- Upper half of a wood stove's firebox, with the feed opening; 400 °C; 2,000 a year.
- Datum: centre of the underside, front −y.
- Below: bowl rim of 204 radius with three ears reaching 218.5, M6 screws at 212 (one at the rear, 120° apart); a spigot of 195 radius, 7 high, needs 3 mm of cement round it.
- Above, at 209: neck of 117 outside radius, its lip of 110.5 radius hanging 4 mm inside, cut away 34 wide at each screw to clear a lug; M6 screws at x = ±97.
- Feed door: centred 194 forward and 65 up, facing 17° upward. It is 160 wide at the top, 186 at the bottom, 113 high, with its rope 4–10 mm inside its edge.
- From that centre: M6 hinge pin 117 right, 12 up, 9 behind; latch 52 left, tongue 28 behind. Opens 105°.
- Logs 60 mm thick pass through.
- Oval badge, 52 x 27, above the door.

The belly is 5 mm grey iron, cast flange down round a main core. A side core forms the door opening, the hinge eyes and the badge's flat pad, none of which would draw with the wall.

The lower part is a true sphere of 203 mm radius. A door curved about the same centre then keeps an even gap for its rope all round. Above 42° the wall sweeps in to the neck's 117 mm.

The opening lies 14 mm inside the door's outline, leaving a 4 mm land within the rope. It is 86 mm high and about 136 mm wide at its narrow top, so a 60 mm log passes with 13 mm above and below.

The foot's inside radius is 198 mm, which gives the spigot its 3 mm of cement. A flange of 226 mm radius turns down 15 mm and covers the bowl's ears; its screws are countersunk. Two inner lugs, 6 mm thick, take the neck's screws, and a ramp behind the wall draws the tongue in.

The part in FreeCAD (millimetres):

```python
"""Belly."""

import FreeCAD as App
import Part
from FreeCAD import Vector
from math import cos, hypot, radians, sin, tan

WALL, LUG_T, DRAFT = 5, 6, 2  # iron wall, bolting lugs, draft in degrees
M6_HOLE = 6.6
SINK_D = 13.5
BELLY_H = 209
BELLY_R, BELLY_TURN, WAIST_R, FLANGE_R, FLANGE_DROP, FLANGE_ROUND = 203, 42, 117, 226, 15, 8
FLANGE_BOLT_R, WAIST_BOLT_R = 212, 97
BADGE_W = 52
BADGE_H = 27
BADGE_AT = (140, 159)
BADGE_LEAN = 37
BADGE_PIN_X = 21
FEED_LEAN = 17
FEED_PIN = (117, 12, -9)
FEED_TOP, FEED_BOTTOM, FEED_SAG = (80, 64), (93, -49.5), 6
DOOR_RIM = 14
DOOR_OPEN = 105
KNUCKLE_Y = 19
KNUCKLE_T = 7
KNUCKLE_W = 14
EYE_T = 9
EYE_R = 8
EYE_PLAY = 1.5
HINGE_HOLE = 6.3
FEED_LATCH = (-52, 12, -28)
LEVER_RISE = 7
TONGUE_L = 31
STRIKE_ROWS = [(-14, 0), (-2, 0), (7, 1.8), (16, 5), (27, 6)]  # up the wall, and how far the ramp has fallen there

X_AXIS, Z_AXIS = Vector(1, 0, 0), Vector(0, 0, 1)


def leaning(out, z, lean):
    """A plane on the front of a section: x to the right, y up the wall, z outward."""
    return App.Placement(Vector(0, -out, z), App.Rotation(X_AXIS, 90 - lean))


FEED_WALL = leaning(BELLY_R * cos(radians(FEED_LEAN)), LUG_T + BELLY_R * sin(radians(FEED_LEAN)), FEED_LEAN)
BADGE_PAD = leaning(*BADGE_AT, BADGE_LEAN)


def across(r):
    return [(-r, 0), (r, 0)]


def placed(part, plane):
    """A part drawn about the origin, set on a plane."""
    part = part.copy()
    part.Placement = plane * part.Placement
    return part


def outline(points):
    """A flat face from its corners."""
    return Part.Face(Part.makePolygon([*points, points[0]]))


def rim(solid, r, z):
    """The edges that run round the z axis at radius r and height z."""
    return [
        edge
        for edge in solid.Edges
        if all(abs(hypot(v.X, v.Y) - r) < 0.01 and abs(v.Z - z) < 0.01 for v in edge.Vertexes)
    ]


def turned(points, rounds=()):
    """A ring about z from its (r, z) corners; rounds lists (corner, radius)."""
    ring = outline([Vector(r, 0, z) for r, z in points]).revolve(Vector(), Z_AXIS, 360)
    for corner, radius in rounds:
        ring = ring.makeFillet(radius, rim(ring, *points[corner]))
    return ring


def inner_lugs(r, wall_r, z):
    """Two bolting lugs that reach in from a wall, with their upper faces at z."""
    inset = LUG_T * tan(radians(DRAFT))
    slope = 4 / (wall_r - r)
    start = r - 2  # inside the round tip
    sections = []
    for level, shrink in ((z, 0), (z - LUG_T, inset * hypot(1, slope))):
        near, far = 10 - 2 * slope - shrink, 14 - shrink
        corners = [(start, -near), (wall_r, -far), (wall_r, far), (start, near), (start, -near)]
        sections.append(Part.makePolygon([Vector(x, y, level) for x, y in corners]))
    tip = Part.makeCone(10 - inset, 10, LUG_T, Vector(r, 0, z - LUG_T))
    lug = Part.makeLoft(sections, True, True).fuse(tip)
    return [lug, lug.rotated(Vector(), Z_AXIS, 180)]


def hinge_plane(pin):
    """Across the hinge bolt, with its normal up the bolt."""
    return App.Placement(Vector(*pin), App.Rotation(X_AXIS, -90))


def hinge_bracket(pin):
    """Two eyes for the hinge bolt, and between them the post that stops the door's heels."""
    c, s = cos(radians(DOOR_OPEN)), sin(radians(DOOR_OPEN))
    stop = (-s * KNUCKLE_W / 2, c * KNUCKLE_W / 2)
    near, far = [(stop[0] + c * d, stop[1] + s * d) for d in (10.5, 34)]
    inner = KNUCKLE_Y + KNUCKLE_T / 2
    post = [near, far, (-24, far[1]), (-18, near[1])]
    bracket = outline([Vector(x, y, -inner) for x, y in post]).extrude(Vector(0, 0, 2 * inner + EYE_PLAY))
    along = Vector(-10, 16, 0).normalize() * EYE_R
    side = Vector(-along.y, along.x, 0)
    eyes = []
    for height in (-inner - EYE_T, inner + EYE_PLAY):
        bolt, root = Vector(0, 0, height), Vector(-20, 32, height)
        slot = [
            Part.LineSegment(bolt + side, root + side),
            Part.Arc(root + side, root + along, root - side),
            Part.LineSegment(root - side, bolt - side),
            Part.Arc(bolt - side, bolt - along, bolt + side),
        ]
        eyes.append(Part.Face(Part.Wire([s.toShape() for s in slot])).extrude(Vector(0, 0, EYE_T)))
    return placed(bracket.fuse(eyes), hinge_plane(pin))


def strike(latch, rise=0):
    """The pad behind the wall whose ramp leads the tongue in from above and draws the door shut."""
    x, _, z = latch
    ramp = [(y, z + fall) for y, fall in STRIKE_ROWS]
    corners = [*ramp, (ramp[-1][0], z + 12), (ramp[0][0] - 2, z + 12)]
    pad = outline([Vector(-TONGUE_L - 4, y, h) for y, h in corners]).extrude(Vector(TONGUE_L - 6, 0, 0))
    return pad.rotated(Vector(), Z_AXIS, -rise).translated(Vector(x, 0, 0))


HINGE_GRIP = 2 * (KNUCKLE_Y + EYE_T) + KNUCKLE_T + EYE_PLAY


def belly_body(inset):
    r, turn = BELLY_R - inset, radians(BELLY_TURN)
    foot = Vector(r, 0, LUG_T)
    dome_centre = Vector(0, 0, LUG_T)
    out = Vector(cos(turn), 0, sin(turn))
    shoulder = dome_centre + out * r
    waist = Vector(WAIST_R - inset, 0, BELLY_H)
    # the hollow curve up to the waist leaves the dome at a tangent
    chord = waist - shoulder
    hollow_r = chord.dot(chord) / (2 * chord.dot(out))
    hollow_centre = shoulder + out * hollow_r
    to_middle = (shoulder + waist - hollow_centre * 2).normalize()
    profile = Part.Wire(
        [
            Part.makePolygon([waist, Vector(0, 0, BELLY_H), Vector(0, 0, 0), Vector(r, 0, 0), foot]),
            Part.Arc(foot, dome_centre + Vector(cos(turn / 2), 0, sin(turn / 2)) * r, shoulder).toShape(),
            Part.Arc(shoulder, hollow_centre + to_middle * hollow_r, waist).toShape(),
        ]
    )
    return Part.Face(profile).revolve(Vector(), Z_AXIS, 360)


def feed_opening(inset):
    (xt, yt), (xb, yb) = FEED_TOP, FEED_BOTTOM
    top_right, top_left = Vector(xt, yt, 1), Vector(-xt, yt, 1)
    bottom_left, bottom_right = Vector(-xb, yb, 1), Vector(xb, yb, 1)
    sides = [
        Part.Arc(top_right, Vector(0, yt - FEED_SAG, 1), top_left),
        Part.LineSegment(top_left, bottom_left),
        Part.Arc(bottom_left, Vector(0, yb - FEED_SAG, 1), bottom_right),
        Part.LineSegment(bottom_right, top_right),
    ]
    face = Part.Face(Part.Wire([s.toShape() for s in sides]))
    opening = face.makeOffset2D(-inset, 2).extrude(Vector(0, 0, -40))
    return opening.makeFillet(4, [e for e in opening.Edges if e.BoundBox.ZLength > 1])


def make_belly():
    room = belly_body(WALL).cut(placed(strike(FEED_LATCH, LEVER_RISE), FEED_WALL))
    r = FLANGE_R
    flange = turned(
        [
            (BELLY_R - 1, 0),
            (r - WALL - 0.5, 0),
            (r - WALL, -FLANGE_DROP),
            (r, -FLANGE_DROP),
            (r - 0.7, LUG_T),
            (BELLY_R - 1, LUG_T),
        ],
        [(1, 2), (4, FLANGE_ROUND)],
    )
    belly = belly_body(0).fuse(flange).removeSplitter()
    # the corner between the dome and the top of the flange
    belly = belly.makeFillet(2, rim(belly, BELLY_R, LUG_T))
    belly = belly.fuse(placed(hinge_bracket(FEED_PIN), FEED_WALL))
    ellipse = Part.Ellipse(Vector(), BADGE_W / 2, BADGE_H / 2).toShape()
    badge = Part.Face(Part.Wire([ellipse])).extrude(Vector(0, 0, -WALL - 1))
    belly = belly.fuse(placed(badge, BADGE_PAD))
    belly = belly.cut(room)
    belly = belly.fuse(inner_lugs(WAIST_BOLT_R, WAIST_R - 3, BELLY_H))
    belly = belly.cut(placed(feed_opening(DOOR_RIM), FEED_WALL))

    for angle in (90, 210, 330):
        x, y = FLANGE_BOLT_R * cos(radians(angle)), FLANGE_BOLT_R * sin(radians(angle))
        belly = belly.cut(Part.makeCylinder(M6_HOLE / 2, 2 * LUG_T, Vector(x, y, -LUG_T)))
        belly = belly.cut(Part.makeCone(0, SINK_D / 2, SINK_D / 2, Vector(x, y, LUG_T - SINK_D / 2)))
    for x, y in across(WAIST_BOLT_R):
        belly = belly.cut(Part.makeCylinder(M6_HOLE / 2, 3 * LUG_T, Vector(x, y, BELLY_H - 2 * LUG_T)))
    for x, y in across(BADGE_PIN_X):
        belly = belly.cut(placed(Part.makeCylinder(1, 12, Vector(x, y, -12)), BADGE_PAD))
    hinge_bolt = Part.makeCylinder(HINGE_HOLE / 2, HINGE_GRIP, Vector(0, 0, -KNUCKLE_Y - KNUCKLE_T / 2 - EYE_T))
    belly = belly.cut(placed(placed(hinge_bolt, hinge_plane(FEED_PIN)), FEED_WALL))
    return belly.removeSplitter()


result = make_belly()
Part.show(result)
```
